We need the moving front edge of a driverless mower: when it touches something it must give way and trip switches. 300 a year.

Datum: midway between two fixed shoulder screws, on the flat plate that it slides on; x forward. The screws stand at y ±132, with a 10 mm shoulder 4 mm long under a 16 mm head. Travel is 25 mm straight back. A touch off centre must also work, by a swing of up to 5° about the far screw.

Two springs push it forward with 30 to 75 N each, at y ±175 and 21 mm below the plate's top. Their front ends, on 9.5 mm guide rods, bear on it at x 41. The rods are welded to it there, and a bar on their tails works the switches. Caster sleeves, 57 mm across, stand at x −64, y ±335.

Cover at least 700 mm of width. Once the travel is used up, an obstacle may push with 800 N anywhere, even at one end. Outdoors, rough handling.

The springs need an upright face at x 41, and the screws need a flat sheet under their 4 mm shoulders. So it is an angle: 3 mm S235, laser-cut, with a top that slides on the plate and a 33 mm skirt folded down in front. The remaining millimetre under the heads keeps it free.

It is 744 mm wide, with the ends turned back 18 mm so that they glance off posts. The slots are 35.3 mm long for 25 mm of travel, and 11.5 mm wide on a 10 mm shoulder, which lets the bumper swing about the far screw. Outboard, the top's rear edge steps forward by 26 mm, so that a full swing still misses the caster sleeves.

With 800 N at one end the section at the slot takes 192 N m. Top strips and skirt together give about 1540 mm³ there, so it sees 125 MPa.

The part in CadQuery (millimetres):

```python
"""Bumper. x runs forward from the drive axle, y to the left, z up from the turf; the brief's datum lies at (1044, 0, 340.25)."""

from math import atan2, cos, radians, sin, tan
import cadquery as cq

T30 = 3.04
BIG = 31.75
SIDES = (-1, 1)  # right, left
RAIL_TOP = 372
RAIL_LOW = RAIL_TOP - BIG
BUMPER_X, BUMPER_HALF, BUMPER_LOW, BUMPER_TRAVEL, BUMPER_SCREW = 1088, 372, 310, 25, (1044, 132)
BUMPER_SLOT = 11.5


def both_sides(half):
    """A whole outline from its +y half."""
    return [*half, *[(x, -y) for x, y in reversed(half) if y]]


def skirt(a, b, t, top, low):
    """A panel that hangs from the rim edge a to b, with its bend, a little short at each end. The inside radius is t."""
    start, end = cq.Vector(*a, top), cq.Vector(*b, top)
    along = (end - start).normalized()
    inward = cq.Vector(0, 0, 1).cross(along)
    gap = 0.6 * t + 0.3
    outer, c45 = 2 * t, cos(radians(45))
    return (
        cq.Workplane(cq.Plane(start + along * gap, inward, along))
        .moveTo(outer, 0)
        .threePointArc((outer * (1 - c45), -outer * (1 - c45)), (0, -outer))
        .lineTo(0, low - top)
        .lineTo(t, low - top)
        .lineTo(t, -outer)
        .threePointArc((outer - t * c45, -outer + t * c45), (outer, -t))
        .close()
        .extrude((end - start).Length - 2 * gap)
    )


top, (x, y) = RAIL_LOW + T30, BUMPER_SCREW
rim = [(BUMPER_X - 18, -BUMPER_HALF), (BUMPER_X, 52 - BUMPER_HALF), (BUMPER_X, BUMPER_HALF - 52), (BUMPER_X - 18, BUMPER_HALF)]
back = [(BUMPER_X - 34, BUMPER_HALF), (BUMPER_X - 34, 230), (1028, 170)]

# the flat top stops where the bends begin
setback = 2 * T30
turn = atan2(18, 52)
front = [
    (BUMPER_X - setback, BUMPER_HALF - 52 - setback * tan(turn / 2)),
    (BUMPER_X - 18 - setback / cos(turn), BUMPER_HALF),
]
part = cq.Workplane("XY", origin=(0, 0, top)).polyline(both_sides(front + back)).close().extrude(-T30)

for a, b in zip(rim, rim[1:]):
    part = part.union(skirt(a, b, T30, top, BUMPER_LOW))

slots = (
    cq.Workplane("XY", origin=(0, 0, top))
    .pushPoints([(x + BUMPER_TRAVEL / 2, s * y) for s in SIDES])
    .slot2D(BUMPER_TRAVEL + 10.3, BUMPER_SLOT)
    .extrude(-T30)
)

result = part.cut(slots)
```
